The exoskeleton's foot is a flat metal plate, and it needs something between it and a clinic floor. Up to 1000 N rests on one foot, often on the ball alone, and the wearer can't catch a slip with their own muscles.

The right plate's outline, with x outward from the foot's middle and y forward from the ankle axis, has corners at (−54, −70), (57, −70), (95, −35), (95, 35), (54, 76), (54, 195) and (−54, 195). They are rounded by 24, 12, 12, 12, 30, 26 and 26 mm. The left plate is its mirror image. The underside is flat, with two screw heads sunk flush and six open M5 threads, which take the footbed's screws from above. At most 4 mm may go between plate and floor. Ten pieces a year, right and left together.

Grip and a quiet step call for rubber. The plate is flat, so the sole can be cut from 3 mm sheet, within the 4 mm allowed. For wet floors it has grooves in its floor face.

The outline follows the plate, ear included, but stays 1 mm inside it all round. The plate's edge then takes most knocks from door sills. What meets the foot below the plate can still catch the sole's edge and start to peel it: a ridge lower than 3 mm when the foot slides flat, or a higher sill that a lifted foot only just fails to clear.

It is bonded over its whole face, so no screw heads come near the floor. The glue must stay out of the six threads, because the footbed's screws go in afterwards. The price is that the two sunk screws disappear under it: whoever has to reach them must peel the sole off and bond on a new one.

The face toward the plate is plain, for the bond, and only the floor face is grooved. The left sole is therefore the mirror image of the right one: the same outline turned over, with its grooves in the opposite face.

A plain floor face is safe on dry floors only. On a freshly mopped one, water under the middle of the ball has 53 mm to go to the sole's edge, and the foot can slide. So 25 grooves run right across the foot, open at both ends, 2 mm wide, 1 mm deep and 10 mm from middle to middle. From under the 8 mm ribs between them, water has 4 mm to go at most. The grooves have room for a film of 2 × 1 / 10 = 0.2 mm, and a wet mop leaves about 0.1 mm. Worn to half their depth they only just hold that, and the sole is due for replacement.

The part in build123d (millimetres):

```python
"""Right sole, floor face at Z = 0; the left one is its mirror image."""

from build123d import *

SOLE_T = 3
FOOT_CORNERS = [(-54, -70), (57, -70), (95, -35), (95, 35), (54, 76), (54, 195), (-54, 195)]
FOOT_RADII = [24, 12, 12, 12, 30, 26, 26]
TREAD_W, TREAD_DEPTH, TREAD_PITCH, TREAD_COUNT = 2, 1, 10, 25  # grooves that let water out from under the foot
TREAD_Y = 62.5  # the middle of the sole's length


def outline(points, radii=0):
    """A polygon with a radius for all its corners, or for each."""
    with BuildSketch() as shape:
        Polygon(*points, align=None)
        for point, r in zip(points, radii if isinstance(radii, list) else [radii] * len(points)):
            if r:
                fillet(shape.vertices().sort_by_distance((*point, 0))[0], r)
    face = shape.sketch.face()
    return Sketch([face if face.normal_at().Z > 0 else -face])


with BuildPart() as sole:
    with BuildSketch():
        add(outline(FOOT_CORNERS, FOOT_RADII))
        offset(amount=-1)
    extrude(amount=SOLE_T)
    with Locations((0, TREAD_Y, 0)), GridLocations(0, TREAD_PITCH, 1, TREAD_COUNT):
        Box(200, TREAD_W, 2 * TREAD_DEPTH, mode=Mode.SUBTRACT)  # right across, in the floor face only

result = sole.part
```
